- Holds a panel touchscreen in the sloping top of a vehicle's console, from inside. Two are used, at opposite ends of the screen.
- The panel is 2 thick, with an opening 192 long. The screen's bezel and gasket lie on its outer face.
- The screen's case is 191 long behind the panel. Its back lies 32 mm behind the panel's outer face.
- At each end the back has two M4 threads, 8 deep and 40 apart, 82 from the screen's middle.
- Load: the gasket's squeeze and a firm push of the hand on the glass. The screen weighs 0.6 kg.
- Dry inside, fitted by hand through a door. 100 a year.

The screws pull toward the screen, so the clamp must reach forward past the case and push on the panel's inner face. An angle does this with one bend.

From the screen's back to the inner face is 32 - 2 = 30 mm, and that is the leg's height. The leg stands 99 to 101 from the screen's middle: 3.5 mm clear of the case, and on the panel 3 mm beyond the opening's edge. As the two screws tighten, the foot is drawn to the case and the gasket is squeezed until the foot lies flat. The leg's height thus sets the squeeze, and not the fitter's hand.

I make it 60 long, 10 mm beyond each screw, so that it cannot twist. 2 mm galvanised sheet is stiff enough at this size and needs no paint inside the console. The holes are 4.5 for M4.

CAD program (OpenSCAD, mm):

```openscad
// Screen clamp. Its origin is midway between its two screws, on the screen's back; +z points to the panel, and +y away from the screen's middle.

$fn = 96;
eps = 0.01;

CLEAR_4 = 4.5;  // clearance hole
SHEET = 2;
SCREEN_HOLE = [138, 192];
SCREEN_DEEP = 32;
CLAMP_SCREWS = [[-20, 0], [20, 0]];
CLAMP_Y = 82;
WIDTH = 60;

leg = SCREEN_HOLE[1] / 2 - CLAMP_Y + 4;

module holes(points, diameter) {
    for (p = points)
        translate(p) circle(d = diameter);
}

function arc(centre, radius, from, to, steps = $fn / 4) =
    [for (i = [0 : steps])
        let (a = from + (to - from) * i / steps)
        centre + radius * [cos(a), sin(a)]];

// Section of a bent sheet, from its start along y to the leg's middle line, then up to the top; the inner radius is one thickness.
module folded(thickness, start, leg, top) {
    centre = [leg - 1.5 * thickness, thickness];
    polygon(concat(
        [[start, -thickness]],
        arc(centre, 2 * thickness, -90, 0),
        [[leg + thickness / 2, top], [leg - thickness / 2, top]],
        arc(centre, thickness, 0, -90),
        [[start, 0]]
    ));
}

difference() {
    rotate([90, 0, 90])
        linear_extrude(WIDTH, center = true)
            folded(SHEET, -10, leg, SCREEN_DEEP - SHEET);
    translate([0, 0, -SHEET - eps])
        linear_extrude(SHEET + 2 * eps)
            holes(CLAMP_SCREWS, CLEAR_4);
}
```
